At the knee of a corkscrew's lever, one link turns inside another, and this rivet is the pivot. Datum: the lever's mid-plane.

The outer link has flanges from 5.7 to 7.2 mm on each side. Its near flange has a 3.0 mm hole and its far flange a 2.3 mm hole. The inner link's two ears, 1.5 mm thick with 3.0 mm holes, lie just inside, 0.15 mm from the flanges, and must go on turning freely. A wire spring of 3.4 mm inside diameter is wound round the middle.

Setting the rivet must not pinch the flanges together, and there is no adjusting afterwards. The worst load on the rivet is about 600 N, half through each side. The ends are exposed to hands, wine and water; keep them under 1.5 mm high. Quantity: 50,000 a year.

A plain rivet would draw the flanges in as it is headed and close the 0.15 mm gaps. So this one has a shoulder. The 2.9 mm shank runs through the near flange and both ears and ends on the inner face of the far flange, 12.9 mm from the first head. Only a tenon goes on through: 2.2 mm thick on the blank, so that it enters, and swelled by the heading to fill the 2.3 mm hole. The second head is set against that shoulder, with the far flange between, and the near flange is left alone.

The shank has 0.1 mm of play in the ears and leaves the spring loose round it.

The tenon is the weakest section: 300 / 4.15 = 72 MPa in shear, which soft 304 bears easily. The same soft wire can be headed cold at both ends. The heads are low domes, 4 mm across and 0.9 mm high, with nothing to catch a finger.

The model, in CadQuery:

```python
"""Link rivet, as set. A shoulder rivet: its tenon goes through the far flange."""

import math

import cadquery as cq

SHEET = 1.5  # thickness of the outer link's flanges
PLAY = 0.1  # of the shank in its holes
RIVET_HOLE = 3
LINK_WIDTH = 14.4
KNEE_TENON = 2.3
RIVET_HEAD = 4
RIVET_DOME = 0.9

shank, seat = (RIVET_HOLE - PLAY) / 2, LINK_WIDTH / 2
head, tenon = RIVET_HEAD / 2, KNEE_TENON / 2
top = seat + RIVET_DOME

# a point halfway along the dome's arc
dome_radius = (head**2 + RIVET_DOME**2) / (2 * RIVET_DOME)
half_angle = math.asin(head / dome_radius) / 2
mid_x = dome_radius * math.sin(half_angle)
mid_z = top - dome_radius * (1 - math.cos(half_angle))

result = (
    cq.Workplane("XZ")
    .moveTo(0, -top)
    .threePointArc((mid_x, -mid_z), (head, -seat))
    .lineTo(tenon, -seat)
    .lineTo(tenon, -seat + SHEET)
    .lineTo(shank, -seat + SHEET)
    .lineTo(shank, seat)
    .lineTo(head, seat)
    .threePointArc((mid_x, mid_z), (0, top))
    .close()
    .revolve(360, (0, 0, 0), (0, 1, 0))
)
```
